Design the first gear after the motor in a small toy gearbox; 200,000 a year. It turns the drive through a right angle and reduces it 3 to 1.

Levels are from the motor's axis, which crosses this gear's axis. The motor's pinion has 10 teeth of module 0.5, is 6.2 mm over its tips, and lies from 5.4 to 9.9 mm from this gear's axis. The next gear has 36 teeth of module 0.5, shifted inward by 0.2 of the module, is 18.8 mm over its tips, must be driven at 3.6 to 1, stands 11.5 mm away and lies from 1.8 mm below to 0.2 above.

The gear runs on a fixed 1.5 mm steel pin, between two bosses, 3.8 mm across, that end 4.8 mm below and 1.1 above. The motor does 9,000 rpm. The gear passes at most about 3.5 mN m, as a clutch further on slips.

Two gears in one piece answer this: a crown of 30 teeth for the motor, and on it a pinion of 10 teeth for the next gear. The load is tiny, about 1.4 N on the pinion's teeth, but it runs at 3,000 rpm on a steel pin. Moulded acetal suits that; the bore is 1.62 mm.

The crown's teeth lie between 7.2 and 8.6 mm from the axis, within the motor pinion's length. The next gear passes over them, so they stop 2.15 mm below the motor's axis, 0.35 mm short of it. Their floor is at 3.3 mm, which clears the motor pinion's tips by 0.2.

The small pinion rises from that floor to 1 mm above the motor's axis, past the whole width of its partner. Total height is 5.7 mm, which leaves 0.2 mm of end play between the bosses. The gate is on the plain back, 5 mm from the axis: outside the boss, on which its stub would rub, and away from both sets of teeth.

The part in CadQuery (millimetres):

```python
"""Crown gear."""

import math
import cadquery as cq

MODULE = 0.5
SHIFT = 0.2
BACKLASH = 0.12
PINION = 10
CROWN = 30
GEAR_BORE = 1.62
CROWN_BACK, CROWN_FLOOR, CROWN_TIP, CROWN_TOP, CROWN_RING = -4.7, -3.3, -2.15, 1, (7.2, 8.6)


def polar(length, angle, start=(0, 0)):
    return start[0] + length * math.cos(math.radians(angle)), start[1] + length * math.sin(math.radians(angle))


def toothed(count, z):
    """The section of a spur gear with a tooth on +x, at height z. Pinions are shifted outward and wheels inward."""
    shift, pitch, pressure = SHIFT if count == PINION else -SHIFT, MODULE * count / 2, math.radians(20)

    def flank(r, centre, way):
        rolled = math.acos(min(pitch * math.cos(pressure) / r, 1))
        half = (math.pi / 2 + 2 * shift * math.tan(pressure) - BACKLASH / MODULE / 2) / count + math.tan(pressure) - pressure - math.tan(rolled) + rolled
        return polar(r, centre + way * math.degrees(half))

    radii, step = [pitch + MODULE * (shift + h) for h in (-1.25, 0.1, 1)], 360 / count
    section = cq.Workplane("XY", origin=(0, 0, z))
    for k in range(count):
        up, down = [flank(r, k * step, -1) for r in radii], [flank(r, k * step, 1) for r in radii[::-1]]
        section = section.lineTo(*up[0]) if k else section.moveTo(*up[0])
        section = section.threePointArc(up[1], up[2]).lineTo(*down[0]).threePointArc(down[1], down[2])
    return section.close()


inner, outer = CROWN_RING

tooth = (
    cq.Workplane("YZ", origin=(inner, 0, 0))
    .polyline([(-0.53, CROWN_FLOOR), (0.53, CROWN_FLOOR), (0.12, CROWN_TIP), (-0.12, CROWN_TIP)])
    .close()
    .extrude(outer - inner)
)
teeth = cq.Workplane("XY").polarArray(0, 0, 360, CROWN).eachpoint(lambda loc: tooth.val().moved(loc))

result = (
    cq.Workplane("XY", origin=(0, 0, CROWN_BACK))
    .circle(outer + 0.1)
    .extrude(CROWN_FLOOR - CROWN_BACK)
    .union(teeth)
    .union(toothed(PINION, CROWN_FLOOR).extrude(CROWN_TOP - CROWN_FLOOR))
    .faces("<Z")
    .workplane(origin=(0, 0, 0))
    .hole(GEAR_BORE)
    .faces("<Z")
    .edges(cq.selectors.RadiusNthSelector(0))
    .chamfer(0.2)
)
```
